A wall-hung outdoor inverter is cooled by two fans under a finned heat sink. This part leads their air into the fins and carries the fan tray. Datum: middle of the sink's lower end, in the plane of its rails' backs; x right, y up, z forward.

- The sink is 206 wide and 260 high. A casting closes its front at z 82.
- Rails: M4 threads in their backs at x ±99, y 14 and 110. Their spread varies by 1 mm each way.
- Close the channels' backs over at least the lower 110 mm.
- The flat tray's top lies at y -40. Four M4 screws come from below at x ±112, z 18 and 64, and need threads here.
- Two fans, 80 x 80 x 25 high, stand on the tray at x ±52, z 41.
- The wall is 5 mm behind the rails; screw heads are 2.2 high.
- Tray and fans weigh about 0.35 kg.
- Rain and dust; 20,000 a year.

The air needs a back and two sides; sink, casting and tray close the rest. One folded sheet does that. I choose 1.5 mm aluminium 5052-H32: it bends to an inside radius of one thickness and stands the weather bare. With a 2.2 mm screw head it takes 3.7 of the 5 mm to the wall.

The back is 212 wide and covers the sink's lower 122 mm. Its four slots, 7 x 4.5, let an M4 screw shift 1.5 mm each way, enough for the rails' spread. Below the sink the sheet folds into two cheeks 203 apart inside, which leaves 9.5 mm beside each fan. The cheeks stop 0.5 to 1 mm short of sink and casting.

The fans fill the space between the cheeks, so the feet turn outward, 16 mm wide, where a screwdriver reaches the tray's screws from below. Holes of 5.4 mm take clinched M4 nuts, as 1.5 mm of sheet is too thin for a thread.

At 20,000 a year a compound die pierces and blanks the flat, and a brake bends the feet, then the cheeks. Round reliefs end the cheeks' bends.

CAD program (CadQuery, mm):

```python
"""Fan shroud. Closes the fin channels, and folds into two cheeks below the sink. The origin lies on its back, level with the tray."""

import cadquery as cq

DEPTH = 183
CLEARANCE = {3: 3.4, 4: 4.5, 5: 5.5, 6: 6.6}
TUB_BACK = 96
ROW_Y = 48
SINK_W = 206
SINK_L = 260
RAIL_W = 8
RAIL_GAP = 2
SHROUD_T, SHROUD_W, SHROUD_TOP, SHROUD_SLOT_L, SHROUD_SCREWS_Y, SHEET_CORNER_R = 1.5, 212, 40, 7, (-68, 28), 3
CHEEK_GAP, CHEEK_FOOT_W, CHEEK_FOOT_FROM = 0.5, 16, 6
TRAY_Y = -122
TRAY_SCREW_X = 112
TRAY_SCREW_DEPTHS = (114, 160)
BRACKET_T = 3
CLINCH_HOLE = {3: 4.2, 4: 5.4}
SINK_H = DEPTH - BRACKET_T - RAIL_GAP - TUB_BACK
SHROUD_SCREWS = [(side * (SINK_W - RAIL_W) / 2, y) for side in (-1, 1) for y in SHROUD_SCREWS_Y]
SHROUD_BACK, SHROUD_REACH = TUB_BACK + SINK_H + SHROUD_T, SINK_H + SHROUD_T - CHEEK_GAP
CHEEK_H = ROW_Y - SINK_L / 2 - CHEEK_GAP - TRAY_Y


def shroud_back():
    """The flat of the shroud's back, with Y up from the tray. Its slots take the spread of the extruded rails."""
    t, top = SHROUD_T, SHROUD_TOP - TRAY_Y

    def plate(width, height):
        return cq.Workplane("XY", origin=(0, top - height, 0)).box(width, height, t, centered=(True, False, False))

    x = SINK_W / 2 - 2.5 * t
    return (
        plate(SINK_W - 4 * t, top - 3 * t)
        .union(plate(SINK_W - 6 * t, top - CHEEK_GAP))
        .edges("|Z")
        .edges(cq.selectors.BoxSelector((-x, 0, -t), (x, CHEEK_H, 2 * t)))
        .fillet(1)
        .union(plate(SHROUD_W, top - CHEEK_H - 2 * t).edges("|Z").fillet(SHEET_CORNER_R))
        .cut(cq.Workplane("XY").pushPoints([(s * (SINK_W / 2 - 2 * t), CHEEK_H + t) for s in (-1, 1)]).circle(t).extrude(t))
        .cut(
            cq.Workplane("XY")
            .pushPoints([(x, y - TRAY_Y) for x, y in SHROUD_SCREWS])
            .slot2D(SHROUD_SLOT_L, CLEARANCE[4])
            .extrude(t)
        )
    )


def shroud_cheeks():
    """The cheeks beside the fans, in line with the side fins, and the web between them."""
    t, height = SHROUD_T, CHEEK_H - 3 * SHROUD_T
    inside = (
        cq.Workplane("XY", origin=(0, 3 * t, t))
        .box(SINK_W - 2 * t, height, SHROUD_REACH, centered=(True, False, False))
        .edges("|Y and <Z")
        .fillet(t)
    )
    return (
        cq.Workplane("XY", origin=(0, 3 * t, 0))
        .box(SINK_W, height, SHROUD_REACH, centered=(True, False, False))
        .edges("|Y and <Z")
        .fillet(2 * t)
        .cut(inside)
        .edges("|X and >Y and >Z")
        .fillet(SHEET_CORNER_R)
    )


def cheek_foot():
    """The flange that the tray is screwed to, with X outward from the cheek's inside and Z from the back."""
    t = SHROUD_T
    size = (CHEEK_FOOT_W + t, 3 * t, SHROUD_REACH - CHEEK_FOOT_FROM)
    inside = (
        cq.Workplane("XY", origin=(t, t, CHEEK_FOOT_FROM))
        .box(*size, centered=False)
        .edges("|Z and <X and <Y")
        .fillet(t)
    )
    holes = (
        cq.Workplane("XZ")
        .pushPoints([(TRAY_SCREW_X + t - SINK_W / 2, SHROUD_BACK - depth) for depth in TRAY_SCREW_DEPTHS])
        .circle(CLINCH_HOLE[4] / 2)
        .extrude(-3 * t)
    )
    return (
        cq.Workplane("XY", origin=(0, 0, CHEEK_FOOT_FROM))
        .box(*size, centered=False)
        .edges("|Z and <X and <Y")
        .fillet(2 * t)
        .cut(inside)
        .edges("|Y and >X")
        .fillet(SHEET_CORNER_R)
        .cut(holes)
    )


t = SHROUD_T
foot = cheek_foot().translate((SINK_W / 2 - t, 0, 0))
shroud = shroud_cheeks().union(foot).union(foot.mirror("YZ")).union(shroud_back())

# The inner corners between the cheeks and their feet
result = shroud.edges(
    cq.selectors.BoxSelector(
        (-SINK_W / 2, 3 * t - 0.1, CHEEK_FOOT_FROM - 0.1),
        (SINK_W / 2, 3 * t + 0.1, CHEEK_FOOT_FROM + 0.1),
    )
).fillet(1)
```
